We need 5,000 shafts a year for a direct-drive aircraft motor. Each carries a rotor in two small bearings and is also a drive end at the rear. All stations are from the mounting face, positive to the front.

- Bearings with bores of 3.992 to 4.000 mm at z = 1 to 5 and 23 to 27. The shaft must slide in by hand.
- A rotor hub with a 3.97 mm bore, z = 27.3 to 35.6, pressed on. An M2 set screw bears on the shaft at z = 32.4.
- A DIN 6799 size 3.2 clip, 0.6 mm thick, its rear face at z = 0, takes 20 N of forward pull.
- A bonded ring covers z = −1.5 to 0. Behind it a 4 mm collet needs 14 mm.
- A propeller in a turn bends the shaft at the hub with 1.36 N m, reversing as it spins. Speed reaches 14,800 rpm.
- Use is outdoors, in dry weather.

Bending at the hub decides the material. On 3.99 mm the stress is 1,360/6.24 = 218 MPa, reversing every turn, next to a press fit. Stainless 420 can be hardened for that and resists rust.

Ends, groove and flat are cut soft. The bar is then hardened and ground centreless to 3.99 mm, +0/−0.004, so it slides in any bearing of the stated range yet grips the hub by 0.016 to 0.02 mm.

It runs from z = −18 to 35.6. Behind the bonded ring, 16.2 mm of full diameter is left for the collet.

The clip groove is 3.2 mm across and 0.7 wide, from z = 0. It lies behind the rear bearing, where a front propeller puts no bending. The same propeller on the rear collet would bend the groove with 1,360/3.22 = 423 MPa, and the sharp corners about double that, which hardened 420 does not bear for long. The clip fixes the 3.2 mm and the bearings the 4 mm, so no other groove cures this. The rear end is therefore for a flexible coupling only, which twists the groove with 380/6.43 = 59 MPa at the motor's peak of 0.38 N m. The shaft's drawing carries this warning, to be printed in the motor's instructions: "No propeller on the rear shaft end: the shaft can break at the clip." A rear propeller would need a shaft held without this clip, which is for the lead engineer to decide. A flat, 4 mm long and about 0.4 deep, gives the set screw a square seat and keeps its burr out of the press fit. Both ends are chamfered 0.3 mm to enter hub and bearings.

The model, in CadQuery:

```python
"""Shaft."""

import math
import cadquery as cq

SHAFT_D = 4
LEAD_IN = 0.3
JOURNAL_D = SHAFT_D - 0.01  # the shaft is ground to this, +0/-0.004, and slides by hand in bores of 3.992 to 4
CAP_UNDER = 30.7
CAP_FACE = 34.1
PILOT_H = 1.5
SET_SCREW_ANGLE = 270
SET_SCREW_Z = (CAP_UNDER + CAP_FACE) / 2
SHAFT_Z, SHAFT_END = -18, CAP_FACE + PILOT_H
FLAT_DEPTH, FLAT_L = 0.4, 4
CLIP_GROOVE_D = 3.2  # set by the clip; too thin for a propeller on the rear end, which drives a flexible coupling only
CLIP_T = 0.6
CLIP_GROOVE_W = CLIP_T + 0.1


def polar(radius, angle):
    return radius * math.cos(math.radians(angle)), radius * math.sin(math.radians(angle))


def facing(angle, radius, z):
    """A plane that faces outward at that angle; its x runs round the motor and its y along the axis."""
    return cq.Plane(origin=(*polar(radius, angle), z), xDir=(*polar(1, angle + 90), 0), normal=(*polar(1, angle), 0))


r, groove = JOURNAL_D / 2, CLIP_GROOVE_D / 2
shaft = (
    cq.Workplane("XZ")
    .polyline([
        (0, SHAFT_Z), (r - LEAD_IN, SHAFT_Z), (r, SHAFT_Z + LEAD_IN),
        (r, 0), (groove, 0), (groove, CLIP_GROOVE_W), (r, CLIP_GROOVE_W),
        (r, SHAFT_END - LEAD_IN), (r - LEAD_IN, SHAFT_END), (0, SHAFT_END),
    ])
    .close()
    .revolve(360, (0, 0), (0, 1))
)

# Flat for the set screw
flat = (
    cq.Workplane(facing(SET_SCREW_ANGLE, SHAFT_D / 2, SET_SCREW_Z))
    .rect(SHAFT_D, FLAT_L)
    .extrude(-FLAT_DEPTH)
)

result = shaft.cut(flat)
```
